- Gripping surface for a robot's large gripper, which picks up bags, pipes and boxes of up to 6 kg.
- Each of the two jaws has a flat metal face, 44 mm wide over the last 77 mm before the fingertip's end and 33 mm wide behind that. Two pads lie side by side on it, one on each half.
- With the gripper shut, each face stands 5 mm from the centre line, where opposing pads must just meet. The jaws stay parallel as they move.
- Each jaw presses with about 250 N when nearly shut, and up to about 400 N when wide open.
- Objects may be wet, muddy or round.
- Worn pads are replaced by the user.
- Quantity: 160 a year.

Wet and round objects need a soft surface with edges, so the pad is natural rubber with teeth across the jaw. The 6 kg weighs 59 N against 2 × 250 N of jaw pressure. A friction coefficient of 0.12 would hold it, which leaves a wide margin for mud.

The pad is 5 mm thick to the tips of its teeth, so opposing tips meet on the centre line. Ten teeth, 7.7 mm apart and 1.6 deep, leave 3.4 mm of solid rubber beneath them. It covers the 77 mm over which the jaw has its full width, since two pads side by side don't fit on 33 mm.

I cut it on its side from 20 mm sheet with a water jet, since a laser would char rubber this thick. One cut then gives both the outline and the teeth, without a mould, and the sheet's thickness becomes the pad's width. Two such pads fit the 44 mm face. The flat back is bonded on.

The part in build123d (millimetres):

```python
"""Main pad. X runs forward, with the fingertip's end at X = 303; Y = 0 is the gripper's centre line, and Z = 0 the middle of the pad's own width."""

from math import cos, radians, sin, tan
from types import SimpleNamespace as Sizes
from build123d import *

def ring(count, d, start=0, centre=(0, 0)):
    """Points evenly spaced on a circle."""
    return [polar(d / 2, start + k * 360 / count, centre) for k in range(count)]


def polar(r, angle, centre=(0, 0)):
    return (centre[0] + r * cos(radians(angle)), centre[1] + r * sin(radians(angle)))


def grid(us, vs):
    return [(u, v) for u in us for v in vs]


def both(v, centre=0):
    return (centre - v, centre + v)


SPACER_H = 5
MOTOR_26 = Sizes(d=26, length=80, pilot=13, shaft=6, reach=18, key=2, keyed=(5.5, 12.5), screw=2.5, holes=ring(4, 20, 45))
ROLL_MOTOR_26 = Sizes(**vars(MOTOR_26) | {"reach": 10, "key": 0, "spline": (0.5, 10), "keyed": (1.2, 10)})  # DIN 5480 6 x 0.5 x 10
MAIN = Sizes(name="Main", motor=MOTOR_26, roll_motor=ROLL_MOTOR_26, module=0.8, bearing=(35, 47, 7), shoulder=38.5, far=-33, near=49, half=32, length=178, cover_t=4,
             chamber=24, bulkhead=28, side_t=2.5, head_lift=SPACER_H, wall=(-98, -90), gear=(-21, -13), nose_t=14, nose_boss=12, motor_z=3, lobe=12.5,
             lobe_relief=(25, 18, 7), needle=(8, 12, 8), pinion_bore=5, gear_recess=(46, 4.5), spindle_bore=30, cheek=16.5,
             nose_bolts=grid((-27.5, 43.5), both(26.5)), screw=4, cover_bolts=grid([-24.5], both(18)) + grid([-94], both(21)) + grid([-166], both(23)),
             palm_bolts=ring(4, 28, 45), palm_screw=(4, 20), palm_seat=29, palm_half=22, window=14, palm_wall=35,
             lead_screw=8, hub=12, collar_to=24, thrust=(8, 21, 4), nut_l=16, pin=6, eye=9,
             inner=(54, 26), outer=(48, 52), link=(146, -6), swing=55, lever=18, bow=18, plate_t=6, plate_w=15, bar_t=22, bar_w=11,
             spacers=(0.3, 0.5, 0.7), tip=(226, 303), jaw=(5, 17), pad_w=20, camera_at=(-22, -12))


def outline(*corners, mode=Mode.ADD):
    """Sketches a polygon; a third number rounds that corner."""
    points, ends = [Vector(*c[:2]) for c in corners], []
    for k, corner in enumerate(corners):
        p, r = points[k], corner[2] if len(corner) > 2 else 0
        back, on = (points[k - 1] - p).normalized(), (points[(k + 1) % len(points)] - p).normalized()
        half = radians(back.get_angle(on)) / 2
        ends.append((p + back * r / tan(half), p + (back + on).normalized() * (r / sin(half) - r), p + on * r / tan(half)) if r else (p,))
    edges = [Edge.make_three_point_arc(*e) for e in ends if len(e) == 3]
    edges += [Edge.make_line(a[-1], b[0]) for a, b in zip(ends, ends[1:] + ends[:1]) if (a[-1] - b[0]).length > 1e-6]
    add(Face(Wire(edges)), mode=mode)


hand = MAIN

(start, end), face = hand.tip, hand.jaw[0]
count = round((end - start) / 7.5)
teeth = [(start + (end - start) * k / (2 * count), 0 if k % 2 else 1.6) for k in range(2 * count + 1)]
with BuildPart() as part:
    with BuildSketch():
        outline(*teeth, (end, face), (start, face))
    extrude(amount=hand.pad_w / 2, both=True)

result = part.part
```
